The cab of our 1:14 excavator model is unglazed, so the operator's seat is in full view. Please design it with its two armrest consoles.

It stands on a box 42 mm wide. Datum: the box's top, on its centreline, 2 mm behind its front edge; x forward, y left. The box reaches back to x −44. Two pegs, 4 mm across and 3 mm high, stand on the centreline at x −8 and −28. The joysticks come separately: each has a peg 3 mm across and 4 mm long, and must stand at x 8, y ±24, 11 mm above the box. The cab leaves x −46 to 25, y ±31, narrowing to ±29 at the top, and 60 mm of height.

There is no load but a careless finger. Summer sun reaches it. Ten a year.

Looks and one-piece handling decide this part. It is printed upright in white PETG with 15 % fill, on supports. PETG withstands a hot cab better than PLA, and at ten a year a print needs no tool for the rounded shapes.

The cushion is 33 mm wide and 9.5 mm thick, with 4 mm roundings that read as upholstery. The back leans rearwards to 46 mm, and the headrest ends at 57 mm, which is 800 mm at full size.

The consoles are 11 mm wide and stand 2 mm clear of the cushion, so they look separate. A 4 mm high bar under the cushion joins them to it, and a small block joins the headrest to the back. Nothing has to be glued in line.

Holes of 4.6 mm, 3.3 mm deep, drop over the box's pegs with room for glue. The joysticks' holes are 3.2 mm wide and 4.5 mm deep, so each stick seats on its base.

CAD program (CadQuery, mm):

```python
"""Seat."""

import cadquery as cq

STICK_X = 8
STICK_Y = 24
CONSOLE_H = 11
SEAT_PEGS = (-8, -28)

back_outline = (
    cq.Sketch()
    .polygon([(-36, 2), (-26, 2), (-29, 26), (-33, 46), (-40, 46), (-36, 2)])
    .vertices(cq.selectors.NearestToPointSelector((-29, 26, 0)))
    .fillet(40)
)
back = (
    cq.Workplane("XZ", origin=(0, 15.5, 0))
    .placeSketch(back_outline)
    .extrude(31)
    .edges("not <Z")
    .fillet(2.5)
)

headrest = (
    cq.Workplane("XZ", origin=(0, 10, 0))
    .polyline([(-40.5, 46.5), (-33, 46.5), (-34, 57), (-41, 57)])
    .close()
    .extrude(20)
    .edges()
    .fillet(2.5)
)

cushion = (
    cq.Workplane("XY")
    .box(43, 33, 9.5, centered=(False, True, False))
    .translate((-36, 0, 0))
    .edges("not <Z")
    .fillet(4)
)

console = (
    cq.Workplane("XZ", origin=(0, STICK_Y + 5.5, 0))
    .polyline([(-22, 0), (11, 0), (15, 7), (12, CONSOLE_H), (-22, CONSOLE_H)])
    .close()
    .extrude(11)
    .edges("not <Z")
    .fillet(2)
)

seat = (
    cushion.union(back)
    .union(headrest)
    .union(console)
    .union(console.translate((0, -2 * STICK_Y, 0)))
    .union(cq.Workplane("XY").box(18, 2 * STICK_Y, 4).translate((-9, 0, 2)))
    .union(cq.Workplane("XY").box(3.5, 12, 8).translate((-36.75, 0, 46)))
)
seat = (
    seat.copyWorkplane(cq.Workplane("XY", origin=(0, 0, CONSOLE_H)))
    .pushPoints([(STICK_X, STICK_Y), (STICK_X, -STICK_Y)])
    .circle(3.2 / 2)
    .cutBlind(-4.5)
)
seat = (
    seat.copyWorkplane(cq.Workplane("XY"))
    .pushPoints([(x, 0) for x in SEAT_PEGS])
    .circle(4.6 / 2)
    .cutBlind(3.3)
)

result = seat
```
